On a camera slider, each folding leg is clamped to the side of a crossbar by a knob with a 32 mm long M6 stud. This part sits on the stud between the bar's flat face, 21 mm across at its round end, and a 0.8 mm washer against the 9.5 mm thick leg. The leg carries a 22 mm ball, centred on its mid-plane, which must swing past the bar's face with at least 3 mm to spare, while at least 11 mm of stud stays in the bar. The clamp force reaches 1.2 kN. We need 1,800 a year for indoor use.

The length is boxed in from both sides. The ball needs 11 + 3 = 14 mm from the bar's face to the leg's mid-plane; washer and half the leg give 5.55 mm, so the spacer must be at least 8.45 mm long. The stud allows 32 − 11 − 10.3 = 10.7 mm at most. I take 9.2 mm: the ball clears by 3.75 mm and 12.5 mm of stud remains in the bar.

A 19 mm outside diameter stays within the bar's round end and gives the washer a wide face to grip. The 6.2 mm bore slides over the stud. Under 1.2 kN the ring carries about 5 MPa, so 6061-T6 aluminium is ample.

It is turned and drilled from bar, then faced to length. A 0.4 mm chamfer on every edge keeps burrs from holding the faces apart.

The part in build123d (millimetres):

```python
"""Leg spacer."""

from build123d import *

BREAK = 0.4
SPACER_D, SPACER_L, PIVOT_HOLE = 19, 9.2, 6.2


def rod(d, z0, z1, mode=Mode.ADD):
    with Locations((0, 0, (z0 + z1) / 2)):
        Cylinder(d / 2, abs(z1 - z0), mode=mode)


def rims(builder, z):
    return builder.edges().filter_by(lambda e: abs(e.bounding_box().min.Z - z) < 1e-4 and e.bounding_box().size.Z < 1e-4)


d = SPACER_D
inside = PIVOT_HOLE
length = SPACER_L
edge = BREAK

with BuildPart() as piece:
    rod(d, 0, length)
    Hole(inside / 2)
    if edge:
        chamfer(rims(piece, 0) + rims(piece, length), edge)

result = piece.part
```
